This board separates two drawers in a small chest. Each chest has three, so 600 a year.

It sits between sides 336 apart. From the case's front edge to the plywood back is 294. The sides will be grooved to your thickness, 5 deep, starting 10 mm behind the front edge with ends rounded at 3 mm. No groove or gap may show from the front. The sides swell and shrink in depth.

The drawer above slides on the shelf, on two edges within 9 mm of the case sides. Drawn out, it puts 37 N on the front edge; the drawer below can press up with 11 N. Two beech blocks, 10 deep, 40 wide and 5 high, stop the closing drawer. They are centred 100 either side of the middle, stand 3 proud, and have their front faces 9 behind the front edge. The back is 6 thick, with holes for 25 mm tapered pegs at the middle and 120 either side.

The drawers load the shelf right beside its grooves, so bending is slight and 9 mm of cedar is enough. It also leaves 3.3 mm of wood on each side of the 2.3 mm peg pilots in the rear edge. The grain runs across the width, so the shelf moves in depth with the sides.

Its ends reach 4.8 mm into the grooves. The front corners are notched 17 mm back, so the front edge fits between the sides and covers the groove ends. The router leaves a 3 mm radius in each notch; this ends 14 mm behind the front edge, where the groove already has its full height.

The pockets for the blocks are 2 deep and 46 long, which leaves room for their round corners. Each block sits against the pocket's rear wall, which takes the push of a closing drawer.

The part in OpenSCAD (millimetres):

```openscad
// Shelf. Its upper face is on z = 0, its front edge at x = 147 and the middle of its width on y = 0.

$fn = 96;

WIDTH = 365;
DEPTH = 305;
FIT = 0.2; // room for glue
PLINTH_OUT = 2.5;
CASE_W = WIDTH - 2 * PLINTH_OUT;
CASE_D = DEPTH - 2 * PLINTH_OUT;
BOARD = 12;
SHELF_T = 9;
CUTTER_D = 6; // rounds the corners of the notches and pockets
GROOVE = 5;
NOTCH = 17;
BACK_T = 6;
INSIDE_W = CASE_W - 2 * BOARD;
INSIDE_D = CASE_D - BACK_T;
SHELF_L = INSIDE_W + 2 * (GROOVE - FIT);
LIP = 9;
STOP_W = 10;
STOP_L = 40;
STOP_SUNK = 2;
STOP_Y = [-100, 100];
STOP_IN = LIP + STOP_W / 2;
STOP_POCKET = [STOP_W + FIT, STOP_L + CUTTER_D];
PEG_L = 25;
PEG_PILOT = 2.3;
HOLE_SPARE = 1;
PEG_ROW = [-120, 0, 120];
eps = 0.01;

// The drilled-out wood of the row of peg holes in the back edge.
module blind_holes() {
    for (y = PEG_ROW)
        translate([-INSIDE_D / 2 - eps, y, -SHELF_T / 2])
            rotate([0, 90, 0])
                cylinder(d = PEG_PILOT, h = PEG_L - BACK_T + HOLE_SPARE + eps);
}

// Their places in a board of this depth.
function stop_pockets(depth) = [for (y = STOP_Y) [depth / 2 - STOP_IN + FIT / 2, y]];

// A rectangle with the corners that the cutter leaves.
module routed(size) {
    offset(r = CUTTER_D / 2)
        offset(delta = -CUTTER_D / 2)
            square(size, center = true);
}

module notches() {
    for (side = [-1, 1])
        translate([INSIDE_D / 2, side * (INSIDE_W / 2 + GROOVE), -SHELF_T - eps])
            linear_extrude(SHELF_T + 2 * eps)
                routed([2 * NOTCH, 2 * GROOVE]);
}

module pockets() {
    for (at = stop_pockets(INSIDE_D))
        translate([at[0], at[1], -STOP_SUNK])
            linear_extrude(STOP_SUNK + eps)
                routed(STOP_POCKET);
}

module shelf() {
    difference() {
        translate([-INSIDE_D / 2, -SHELF_L / 2, -SHELF_T])
            cube([INSIDE_D, SHELF_L, SHELF_T]);
        notches();
        pockets();
        blind_holes();
    }
}

shelf();
```
